This part closes a servo's gear train and bolts the servo to the car. Heights are from the servo's underside, x from the case's centre, in mm.

It sits on the middle case at z 24, outline 40.0 × 20.1, whose rim, 38.7 × 18.8, rises to 24.75. Four 2 mm thread-forming screws enter at x ±17.7, y ±7.7 and end at z 31.1. The car's mounting face is z 26.9, with 4.3 holes on 49 × 10.

At x -9.8 it holds a bush, 10 × 2.5, from z 34.6, and lets a 5.9 shaft out through the roof; the horn starts at z 39. Below turns a wheel 17.4 across, top at z 30.75, with a lug 3 wide that reaches 7 out, up to z 34.2. Stop the lug at ±95° against 0.59 N m; neutral points to -x.

Two 1.5 pins end here: x 1.6, tip z 35.9, 83 N; x 10.6, tip z 36.4, 30 N. The gear on the first is 14.7 across, z 31.05 to 34.35, its hub sunk to z 32.35 in a 7.6 recess; the other gear ends at z 34.35. Yearly need: 200,000.

The 83 N pin decides the inside. In the roof alone it would have about 1 mm of socket and press with nearly 60 MPa, too much for ABS. A 4.6 mm boss therefore hangs into the gear's recess, down to z 32.45, and the pressure falls to 18 MPa. The lighter pin's socket runs out through the roof, in a shallow recess where a label covers it.

The case is injection moulded in ABS, parted under the ears, and one core forms the whole inside. Walls are 1.2 mm, eased to 1.1 beside the big wheel, which leaves it about 0.2 mm.

Two cored blocks stop the lug: 0.59 N m at 5.8 mm is 102 N, on 2.4 × 3.1 mm, 14 MPa. The bush's seat has twelve flats, 9.92 across. Flats give more easily than a full round, so they grip and centre the bush with less force. The ears are 2.5 thick and 55 overall, and their edges flare into the side walls.

The model, in CadQuery:

```python
"""Top case."""

import cadquery as cq
from math import cos, pi, radians, tan

CASE_L, CASE_W, CASE_R = 40.4, 20.5, 1.0  # at the lower seam
DRAFT = 0.5
WALL = 1.2
LOWER_SEAM, UPPER_SEAM = 2.1, 24.0
SEAM_INSET = (UPPER_SEAM - LOWER_SEAM) * tan(radians(DRAFT))
LIP_H, LIP_STEP, SEAM_PLAY = 0.7, 0.6, 0.05  # stepped joint
RIM_Z = UPPER_SEAM + LIP_H + SEAM_PLAY
SCREW_X, SCREW_Y = 17.7, 7.7
SCREW_PILOT_D = 1.6
SCREW_PILOT_TOPS = {-SCREW_X: 33.7, SCREW_X: 31.7}  # cored up to the roof
COLUMN_R = 2.05
LEAD_IN = 0.3
BITE = 0.08  # across the flats that grip the bush
EAR_L, EAR_W, EAR_Z, EAR_T, EAR_R, EAR_BLEND, EAR_FLARE = 55.0, 18.8, 26.9, 2.5, 0.9, 0.3, 1.2
MOUNT_X, MOUNT_Y, MOUNT_D, MOUNT_SLOT = 49.0, 10.0, 4.3, 2.6  # standard-size servo mount, 49 x 10
EAR_DIMPLE_X, EAR_DIMPLE_D, EAR_DIMPLE_H = -23.6, 3.3, 0.5
END_X = CASE_L / 2 - SEAM_INSET
SHOULDER_Z, SHOULDER_R, PANEL_Z, PANEL_W = 35.9, 0.6, 36.7, 17.2
CHAMFER_Z, CHAMFER_X, PANEL_X = 33.5, -17.6, -18.1
SLOPE_X, SLOPE_Z = 3.0, 32.3
GROOVE_X, GROOVE_W, BUMP_R = 0.0, 1.3, 2.1
HUMP_X, HUMP_ANGLE, HUMP_BLEND = 13.4, 49, 0.4
BOSS_FOOT_D, BOSS_RIM_D, BOSS_TOP_D, BOSS_RIM_Z, BOSS_Z = 13.4, 10.6, 10.1, 38.2, 38.5
SHAFT_HOLE_D = 6.3
CEILING_Z = 34.95
WHEEL_ROOM_D = 17.9  # the side walls are eased round the output wheel
CENTRE_BOSS_D, CENTRE_BOSS_Z, CENTRE_SOCKET_TOP = 4.6, 32.45, 36.05  # the centre pin bears on it with 83 N, 18 MPa, at stall
OUTER_BOSS_D, OUTER_BOSS_Z = 3.0, 34.45  # its socket runs through the roof, under the label: 30 N, 14 MPa, at stall
STOP_L, STOP_T, STOP_Y, STOP_Z = 3.8, 1.2, 4.6, 31.1  # two cored blocks, which the lug meets with 102 N, 14 MPa, at stall
LABEL_X = 7.5
LABEL_L = 10.2
LABEL_W = 15.5
LABEL_R = 0.3
LABEL_MARGIN, LABEL_Z = 0.35, PANEL_Z - 0.15  # it lies in a shallow recess
PIN_CENTRES = 9.0
MESH_3_MODULE, MESH_3_WHEEL, MESH_3_ADDENDUM, MESH_3_SHIFT = 0.5, 28, 0.95, 0.25
MESH_4_CENTRES = 11.4
OUTPUT_X = -9.8
CENTRE_X = OUTPUT_X + MESH_4_CENTRES
MOTOR_X = CENTRE_X + PIN_CENTRES
PIN_D = 1.5
PIN_SOCKET_D = PIN_D - 0.02
FACE_GAP = 0.3
LUG_W = 3.0
BUSH_D = 10.0
BUSH_H = 2.5
BUSH_Z = 34.6
BUSH_SEAT_FLATS, BUSH_BOSS_D = 12, 12.2
TRAVEL = 95
SCREW_SPOTS = [(x, y) for x in (-SCREW_X, SCREW_X) for y in (-SCREW_Y, SCREW_Y)]


def level(z):
    return cq.Workplane("XY", origin=(0, 0, z))


def hanging(z):
    """A workplane for features that grow downward from z."""
    return cq.Workplane(cq.Plane(origin=(0, 0, z), xDir=(1, 0, 0), normal=(0, 0, -1)))


def case_outline(inset):
    return (
        cq.Sketch()
        .rect(CASE_L - 2 * inset, CASE_W - 2 * inset)
        .vertices()
        .fillet(max(CASE_R - inset / 2, 0.5))
    )


def room_outline(inset):
    """The case outline less four corner blocks, each rounded about its case screw."""
    size = 10
    return (
        cq.Sketch()
        .rect(CASE_L - 2 * inset, CASE_W - 2 * inset)
        .rarray(2 * (SCREW_X - COLUMN_R) + size, 2 * (SCREW_Y - COLUMN_R) + size, 2, 2)
        .rect(size, size, mode="s")
        .reset()
        .vertices(cq.selectors.BoxSelector((-SCREW_X, -SCREW_Y, -1), (SCREW_X, SCREW_Y, 1)))
        .fillet(COLUMN_R)
    )


def drafted_pin(d, length):
    """The room of a core pin: d at its tip, widest at z = 0, with a lead-in there."""
    mouth = d / 2 + length * tan(radians(DRAFT))
    return (
        cq.Workplane("XZ")
        .polyline([(0, 0), (mouth + LEAD_IN / 2, 0), (mouth, LEAD_IN), (d / 2, length), (0, length)])
        .close()
        .revolve(360, (0, 0, 0), (0, 1, 0))
    )


def plain_bore(d, length):
    """A parallel bore with a lead-in at z = 0."""
    r = d / 2
    return (
        cq.Workplane("XZ")
        .polyline([(0, 0), (r + LEAD_IN / 2, 0), (r, LEAD_IN), (r, length), (0, length)])
        .close()
        .revolve(360, (0, 0, 0), (0, 1, 0))
    )


def bush_seat():
    """A many-sided seat with a lead-in at z = 0; its flats grip and centre the bush."""
    r = (BUSH_D - BITE) / 2
    lead_in = cq.Workplane(obj=cq.Solid.makeCone(BUSH_D / 2 + 0.6 * LEAD_IN, r - 0.02, LEAD_IN))
    return (
        cq.Workplane("XY")
        .polygon(BUSH_SEAT_FLATS, 2 * r / cos(pi / BUSH_SEAT_FLATS))
        .extrude(BUSH_H)
        .union(lead_in)
    )


def top_body():
    """The top case's box, chamfered at the -x end and sloped at the other."""
    outline = case_outline(SEAM_INSET)
    profile = (
        cq.Workplane("XZ")
        .polyline([
            (-END_X - 1, 0),
            (END_X + 1, 0),
            (END_X + 1, SLOPE_Z - (SHOULDER_Z - SLOPE_Z) / (END_X - SLOPE_X)),
            (SLOPE_X, SHOULDER_Z),
            (CHAMFER_X, SHOULDER_Z),
            (-END_X - 1, CHAMFER_Z - 1),
        ])
        .close()
        .extrude(CASE_W, both=True)
    )
    return (
        level(UPPER_SEAM)
        .placeSketch(outline)
        .extrude(EAR_Z - UPPER_SEAM)
        .union(level(EAR_Z).placeSketch(outline).extrude(PANEL_Z - EAR_Z, taper=DRAFT))
        .intersect(profile)
        .edges()
        .filter(lambda e: e.BoundingBox().zmin > EAR_Z + 1)
        .filter(lambda e: abs(e.Center().y) > 1 or abs(e.Center().x) > END_X - 1)
        .fillet(SHOULDER_R)
    )


def top_panels():
    """The shaft panel and the label hump, with the groove between them."""
    foot = SLOPE_Z - 0.5
    profile = (
        cq.Workplane("XZ")
        .polyline([
            (-END_X, foot),
            (HUMP_X + (PANEL_Z - foot) / tan(radians(HUMP_ANGLE)), foot),
            (HUMP_X, PANEL_Z),
            (PANEL_X, PANEL_Z),
            (-END_X, CHAMFER_Z - 0.1),
        ])
        .close()
        .extrude(CASE_W, both=True)
    )
    groove = (
        cq.Sketch()
        .push([(GROOVE_X + GROOVE_W / 2, 0)])
        .rect(GROOVE_W, CASE_W)
        .reset()
        .push([(CENTRE_X, 0)])
        .circle(BUMP_R + GROOVE_W)
        .circle(BUMP_R, mode="s")
        .reset()
        .push([(GROOVE_X + GROOVE_W + CASE_W / 2, 0)])
        .rect(CASE_W, CASE_W, mode="s")
        .reset()
        .clean()
    )
    return (
        level(foot)
        .moveTo(-END_X + 0.25, 0)
        .rect(2 * END_X - 2, PANEL_W + 0.2, centered=(False, True))
        .extrude(PANEL_Z + 1 - foot, taper=1.5)
        .intersect(profile)
        .edges()
        .filter(lambda e: e.BoundingBox().zmax > PANEL_Z - 0.01)
        .fillet(0.3)
        .cut(level(SHOULDER_Z).placeSketch(groove).extrude(1))
    )


def ears():
    plate = (
        level(EAR_Z)
        .rect(EAR_L, EAR_W)
        .extrude(EAR_T)
        .edges("|Z")
        .fillet(EAR_R)
        .cut(level(EAR_Z).rarray(MOUNT_X, MOUNT_Y, 2, 2).circle(MOUNT_D / 2).extrude(EAR_T))
        .cut(level(EAR_Z).rarray(EAR_L, MOUNT_Y, 2, 2).rect(EAR_L - MOUNT_X, MOUNT_SLOT).extrude(EAR_T))
        .edges("|Z")
        .filter(lambda e: abs(abs(abs(e.Center().y) - MOUNT_Y / 2) - MOUNT_SLOT / 2) < 0.01)
        .fillet(0.45)
        .faces(">Z")
        .edges()
        .fillet(0.3)
    )
    # the ears' edges run into the side walls
    root_x, root_y = END_X - CASE_R + 0.3, CASE_W / 2 - SEAM_INSET - 0.1
    root = (
        level(EAR_Z)
        .polyline([
            (root_x, -root_y),
            (END_X + EAR_FLARE, 0.05 - EAR_W / 2),
            (END_X + EAR_FLARE, EAR_W / 2 - 0.05),
            (root_x, root_y),
        ])
        .close()
        .extrude(EAR_T - EAR_BLEND)
    )
    ball_r = (EAR_DIMPLE_D**2 / 4 + EAR_DIMPLE_H**2) / (2 * EAR_DIMPLE_H)
    dimple = cq.Workplane("XY").sphere(ball_r).translate((EAR_DIMPLE_X, 0, EAR_Z + EAR_DIMPLE_H - ball_r))
    return plate.union(root).union(root.mirror("YZ")).cut(dimple)


def stop():
    """The cored block on the -y side, cut back for the gear on the centre pin."""
    height = CEILING_Z - STOP_Z
    flare = height * tan(radians(DRAFT))
    x = (LUG_W + STOP_L) / 2
    core = (
        level(STOP_Z)
        .center(x, -STOP_Y - STOP_T - CASE_W / 4)
        .rect(STOP_L - 2 * STOP_T + 2 * flare, CASE_W / 2 + 2 * flare)
        .extrude(height, taper=DRAFT)
    )
    gear_r = MESH_3_MODULE * (MESH_3_WHEEL / 2 + MESH_3_ADDENDUM - MESH_3_SHIFT) + FACE_GAP
    gear = cq.Workplane(obj=cq.Solid.makeCone(gear_r + flare, gear_r, height, cq.Vector(CENTRE_X, 0, STOP_Z)))
    return (
        hanging(CEILING_Z)
        .center(x, STOP_Y + CASE_W / 4)
        .rect(STOP_L, CASE_W / 2)
        .extrude(height, taper=DRAFT)
        .cut(core)
        .rotate((0, 0, 0), (0, 0, 1), TRAVEL - 90)
        .translate((OUTPUT_X, 0, 0))
        .cut(gear)
    )


def gear_room():
    """The hollow of the top case, less its screw bosses, stops, bush seat and pin bosses."""
    hump_x = HUMP_X - 0.2
    hump_profile = (
        cq.Workplane("XZ")
        .polyline([
            (0, RIM_Z),
            (END_X, RIM_Z),
            (END_X, CEILING_Z - (END_X - hump_x) * tan(radians(HUMP_ANGLE))),
            (hump_x, CEILING_Z),
            (0, CEILING_Z),
        ])
        .close()
        .extrude(CASE_W, both=True)
    )
    hump = (
        cq.Workplane("YZ")
        .polyline([
            (WALL - PANEL_W / 2 - 0.2, RIM_Z),
            (PANEL_W / 2 - WALL + 0.2, RIM_Z),
            (PANEL_W / 2 - WALL, CEILING_Z),
            (WALL - PANEL_W / 2, CEILING_Z),
        ])
        .close()
        .extrude(END_X)
        .intersect(hump_profile)
    )
    under_roof = (
        cq.Workplane("XZ")
        .polyline([
            (-END_X, RIM_Z),
            (END_X, RIM_Z),
            (END_X, SLOPE_Z - WALL),
            (SLOPE_X - 0.8, CEILING_Z),
            (CHAMFER_X + 0.6, CEILING_Z),
            (-END_X, CHAMFER_Z - 1.6),
        ])
        .close()
        .extrude(CASE_W, both=True)
        .union(hump)
    )
    room = (
        level(RIM_Z)
        .placeSketch(room_outline(SEAM_INSET + WALL))
        .extrude(CEILING_Z + 1 - RIM_Z, taper=DRAFT)
        .intersect(under_roof)
        .union(level(UPPER_SEAM).placeSketch(case_outline(SEAM_INSET + LIP_STEP)).extrude(RIM_Z - UPPER_SEAM))
        .union(level(RIM_Z).center(OUTPUT_X, 0).circle(WHEEL_ROOM_D / 2).extrude(STOP_Z - RIM_Z, taper=DRAFT))
        .cut(level(BUSH_Z).center(OUTPUT_X, 0).circle(BUSH_BOSS_D / 2).extrude(2))
    )
    for x, d, z in ((CENTRE_X, CENTRE_BOSS_D, CENTRE_BOSS_Z), (MOTOR_X, OUTER_BOSS_D, OUTER_BOSS_Z)):
        top_r = d / 2 + (CEILING_Z - z) * tan(radians(4))
        room = room.cut(cq.Workplane(obj=cq.Solid.makeCone(d / 2, top_r, CEILING_Z - z, cq.Vector(x, 0, z))))
    block = stop()
    return room.cut(block).cut(block.mirror("XZ"))


def on_slope(e):
    """Whether an edge is one where the label hump meets the slope."""
    c = e.Center()
    return (
        SLOPE_X <= c.x <= END_X - 2
        and SLOPE_Z <= c.z <= SHOULDER_Z
        and e.BoundingBox().zmax < SHOULDER_Z + 0.01
        and abs(c.y) < PANEL_W / 2 + 0.2
    )


label_recess = (
    level(LABEL_Z)
    .center(LABEL_X, 0)
    .rect(LABEL_L + 2 * LABEL_MARGIN, LABEL_W + 2 * LABEL_MARGIN)
    .extrude(PANEL_Z - LABEL_Z)
    .edges("|Z")
    .fillet(LABEL_R + LABEL_MARGIN)
)

# blends at the ears' roots
ear_blend = (
    cq.Workplane("XZ")
    .polyline([
        (END_X - 0.3, EAR_Z - EAR_BLEND - 0.3),
        (END_X + EAR_BLEND, EAR_Z),
        (END_X + EAR_BLEND, EAR_Z + EAR_T),
        (END_X - 0.3, EAR_Z + EAR_T + EAR_BLEND + 0.3),
    ])
    .close()
    .extrude(EAR_W / 2 - 0.35, both=True)
)

shaft_boss = (
    cq.Workplane("XZ", origin=(OUTPUT_X, 0, 0))
    .polyline([
        (0, PANEL_Z),
        (BOSS_FOOT_D / 2, PANEL_Z),
        (BOSS_RIM_D / 2, BOSS_RIM_Z),
        (BOSS_TOP_D / 2 + 0.1, BOSS_RIM_Z),
        (BOSS_TOP_D / 2, BOSS_Z),
        (0, BOSS_Z),
    ])
    .close()
    .revolve(360, (0, 0, 0), (0, 1, 0))
)

case = (
    top_body()
    .union(top_panels())
    .edges()
    .filter(on_slope)
    .fillet(HUMP_BLEND)
    .union(ears())
    .cut(label_recess)
    .union(ear_blend)
    .union(ear_blend.mirror("YZ"))
    .union(shaft_boss)
    .cut(gear_room())
    .cut(bush_seat().translate((OUTPUT_X, 0, BUSH_Z)))
    .cut(level(BUSH_Z).center(OUTPUT_X, 0).circle(SHAFT_HOLE_D / 2).extrude(BOSS_Z - BUSH_Z))
)
for x, mouth, end in ((CENTRE_X, CENTRE_BOSS_Z, CENTRE_SOCKET_TOP), (MOTOR_X, OUTER_BOSS_Z, LABEL_Z)):
    case = case.cut(plain_bore(PIN_SOCKET_D, end - mouth).translate((x, 0, mouth)))
for x, y in SCREW_SPOTS:
    case = case.cut(drafted_pin(SCREW_PILOT_D - 0.1, SCREW_PILOT_TOPS[x] - RIM_Z).translate((x, y, RIM_Z)))

result = case
```
